We need the base of a motor-drive power module. It carries heat from the circuit to a heat sink.

- Below: a greased sink, flat within 0.05 mm in 100 mm, with four M5 screws at 110 x 50 mm about the plate's centre. Each pulls with 3500 N, which arrives on the top face through a metal ring, 7.8 mm outside and 5.5 mm inside.
- Above: two copper-backed ceramic cards, soldered on, covering 105 x 46 mm about the centre. They lose 300 W, mostly under chips of about 8 x 9 mm.
- Around: a plastic frame whose pocket is 119.5 x 59.5 mm with 3.35 mm corner radii.

There is no screw near the middle, yet the plate must press on the sink there. It may weigh 220 g at most. We build 100,000 a year.

Heat has to spread sideways from small chips before it meets the grease, so the plate is copper. At 3 mm it weighs about 186 g; 4 mm would weigh about 248 g and miss the limit.

It measures 119 x 59 mm with 3.1 mm corners, which leaves 0.25 mm of play all round in the pocket.

The plate is drawn as it is before soldering: bowed, top and underside alike, rising 0.77 mm from the middle to the ends. Of this, a crown of 0.1 mm must be left after soldering. The sink may be 0.06 mm hollow over that length, so the corner screws still press the middle down.

Soldering takes the rest of the bow. While the solder cools by about 200 K, the copper plate shrinks by 17 millionths per K and the 0.92 mm cards by about 11. That bends them to a radius of about 2.64 m, hollow side down: 119² / (8 x 2640) = 0.67 mm over the length, less what the solder yields. With a bow of only 0.1 mm, the underside could end up nearly 0.6 mm hollow, with no pressure on the sink in the middle. The bow is therefore 0.1 + 0.67 = 0.77 mm. Where the solder yields, more than 0.1 mm is left, so trial plates, measured after their cards are soldered on, must set the figure.

The flat cards bridge the hollow top, so the solder has up to about 0.25 mm more to fill under the middle of each.

The plate is blanked and coined from hard-rolled strip, then nickel plated. Under each ring the screw force gives 3500 / 24 = 146 MPa, which hard copper bears. The 5.5 mm holes leave a web of only 1.75 mm to the edge, less than the plate's thickness, so they are drilled and not punched.

CAD program (FreeCAD, mm):

```python
"""Baseplate, as it is before soldering."""

import FreeCAD as App
import Part
from FreeCAD import Vector

MOUNT_X, MOUNT_Y, MOUNT_D = 110, 50, 5.5  # the heat sink's screw pattern, and clearance holes for M5
BASE_L = 119
BASE_W = 59
BASE_T = 3
BASE_R = 3.1
CROWN = 0.1  # must be left over the length after soldering, so the screws press the middle on the sink
SOLDER_PULL = 0.67  # the most that soldering takes from the bow; trial plates must set the figure
MOUNTS = [Vector(x, y, 2 * BASE_T) for x in (-MOUNT_X / 2, MOUNT_X / 2) for y in (-MOUNT_Y / 2, MOUNT_Y / 2)]


def crowned(crown, z):
    """A ball larger than the baseplate, whose underside rises by `crown` from `z` in the middle to the plate's ends."""
    rise = 4 * crown  # at BASE_L from the middle
    radius = (BASE_L**2 + rise**2) / (2 * rise)
    # the axis lies along y, to keep the poles and the seam off the plate
    return Part.makeSphere(radius, Vector(0, 0, z + radius), Vector(0, 1, 0))


underside, top = [crowned(CROWN + SOLDER_PULL, z) for z in (0, BASE_T)]

# the top follows the bow, so the plate is evenly thick
base = Part.makeBox(BASE_L, BASE_W, 3 * BASE_T, Vector(-BASE_L / 2, -BASE_W / 2, -BASE_T))
corners = [e for e in base.Edges if e.BoundBox.ZLength > BASE_T]
base = base.makeFillet(BASE_R, corners)
base = base.common(underside).cut(top)
holes = [Part.makeCylinder(MOUNT_D / 2, 4 * BASE_T, place, Vector(0, 0, -1)) for place in MOUNTS]
base = base.cut(Part.makeCompound(holes))

result = base
Part.show(result)
```
